Needed: the plate that carries two of a robot's four pipetting channels, with their sideways drives and two circuit boards. Two such plates face each other in the head. x is from the middle of the channel row, z from the tip's shoulder with the channel up.

- Two cross rails on the inner face, at z 52 and 160, with M2 screws at x -16 and 29.
- M3 end-stop screws at x -22.75 and 46.75, z 47.5.
- Motor bracket on the inner face: two M3 screws from outside at x -15, z 82 and 102.
- Two boards on the outer face, M3 at x ±5 and ±43, z 114 and 236.
- Four tie rods, M4, at x ±50, z 29 and 264.
- A cover stay, M3, at x 0, z 252 and 264.
- Leads of two motors at x -38, z 88 and 118 must reach the boards. Each channel's moving loom arches over the top to its board.
- Width at most 118 mm. 300 a year.

Everything here mounts on two parallel faces, so a flat plate is enough: 6.35 mm aluminium 6061-T6, laser-cut and drilled. The thickness takes threads for the rails, end stops and boards, so no nuts are needed behind the boards.

The outline is 114 x 252 mm. It leaves 7 mm from the tie-rod centres to the side edges.

Two openings serve the wiring. A window of 24 x 42 mm beside the bracket lets the motor leads through to the boards. Two notches in the top edge, each 36 mm wide and 16 mm deep, let the looms arch over low down, while the plate between and beside them still reaches the stay and the upper tie rods.

Corners in the cut-outs have 4 and 6 mm radii.

The part in FreeCAD (millimetres):

```python
"""Channel plate."""

import FreeCAD as App
import Part
from FreeCAD import Vector

Y = Vector(0, 1, 0)
SIDES = (1, -1)
PLATE = 6.35


def grid(xs, ys, zs):
    """Every point of the given coordinates; each may be one number or several."""
    xs, ys, zs = [v if hasattr(v, "__iter__") else [v] for v in (xs, ys, zs)]
    return [Vector(x, y, z) for x in xs for y in ys for z in zs]


def pair(half, middle=0):
    return middle + half, middle - half


AXIS_BOARD = (46, 130)
PLATE_Y = 66
SPREAD_RAILS_Z = (52, 160)
SPREAD_RAIL, SPREAD_RAIL_X, SPREAD_RAIL_HOLES = 64, 12, (-28, 17)
SPREAD_STOPS = grid(pair(SPREAD_RAIL / 2 + 2.75, SPREAD_RAIL_X), PLATE_Y, SPREAD_RAILS_Z[0] - 4.5)
BRACKET_SCREWS = grid(-15, PLATE_Y, (82, 102))
TIE_RODS = grid(pair(50), PLATE_Y, (29, 264))
AXIS_BOARDS = grid((-24, 24), PLATE_Y, 175)


def board_holes(size):
    return grid(pair(size[0] / 2 - 4), 0, pair(size[1] / 2 - 4))


def slab(xs, zs, radius):
    """A block through the plate's thickness, with its corners in (x, z) rounded."""
    box = Part.makeBox(abs(xs[1] - xs[0]), PLATE, abs(zs[1] - zs[0]), Vector(min(xs), PLATE_Y, min(zs)))
    corners = [e for e in box.Edges if e.BoundBox.YLength > PLATE / 2]
    return box.makeFillet(radius, corners)


def rods(points, way, d, length):
    return [Part.makeCylinder(d / 2, length, p, way) for p in points]


plate = slab(pair(57), (20, 272), 4)
cuts = [slab((s * 7, s * 43), (256, 300), 4) for s in SIDES]
board = [at + q for at in AXIS_BOARDS for q in board_holes(AXIS_BOARD)]
rails = grid([SPREAD_RAIL_X + x for x in SPREAD_RAIL_HOLES], PLATE_Y, SPREAD_RAILS_Z)
for d, points in ((4.5, TIE_RODS), (3.4, BRACKET_SCREWS), (2, rails), (3, board + SPREAD_STOPS + grid(0, PLATE_Y, (252, 264)))):
    cuts += rods(points, Y, d, PLATE)
cuts.append(slab((-51, -27), (62, 104), 6))

result = plate.cut(cuts)
Part.show(result)
```
